One of these sits against each end of a servo motor's magnet rotor, and the balancing machine uses it to correct up to 50 g mm per end, to within the 20 g mm that G2.5 allows at 3000 rpm. It fits a 35.04 mm shaft with two opposite keys 8 mm wide whose tops lie 20.5 mm from the axis, with 10.2 mm along the shaft for both ends together, beside magnets that reach from 28 to 32.5 mm radius, and with the rotor it must pass through a 67 mm stator bore. The yearly need is 6,000.

Mass can be added more cleanly than drilled away next to finished magnets, so the ring has sixteen M5 threads on a 53 mm circle. A set screw 5 mm long weighs about half a gram and corrects 13 g mm, which is finer than the 20 g mm allowed. Neighbouring screws together reach about 65 g mm.

The ring sits 0.1 mm from the ends of the magnets, where ordinary steel would short-circuit their flux. Stainless 303 is nearly non-magnetic, and it turns and taps well.

At 64 mm outside it passes the stator, and 3 mm of metal remains outside the threads. It is 5 mm thick, as long as the screws.

It is turned from hollow bar, and its two keyways are broached. The bore of 35.02 mm sits only lightly on the shaft, since the keys stop it from turning.

The model, in CadQuery:

```python
"""Balance ring. The balancing machine fills its threads with M5 x 5 set screws as needed: 13 g mm each, up to 65 g mm a ring; G2.5 leaves 20."""

import cadquery as cq

CORE_D = 35
KEY_W = 8
KEYWAY_DEPTH = 3.3
RING_BORE = CORE_D + 0.02
RING_D, RING_T, RING_HOLES, RING_THREAD, RING_HOLE_CIRCLE = 64, 5, 16, 5, 53


def bush(bore, outside, length, lead=0.7, edge=0.3):
    """A turned ring with a lead-in at both ends of its bore."""
    a, b = bore / 2, outside / 2
    return (
        cq.Workplane("XZ")
        .polyline([(a + lead, 0), (b - edge, 0), (b, edge), (b, length - edge), (b - edge, length), (a + lead, length), (a, length - lead), (a, lead)])
        .close()
        .revolve(360, (0, 0, 0), (0, 1, 0))
    )


KEYWAY_SPAN = CORE_D + 2 * KEYWAY_DEPTH

keyway = cq.Workplane("XY").rect(KEYWAY_SPAN, KEY_W).extrude(RING_T)
threads = (
    cq.Workplane("XY")
    .polarArray(RING_HOLE_CIRCLE / 2, 180 / RING_HOLES, 360, RING_HOLES)
    .circle(RING_THREAD / 2)
    .extrude(RING_T)
)

ring = bush(RING_BORE, RING_D, RING_T).cut(keyway).cut(threads)

result = ring
```
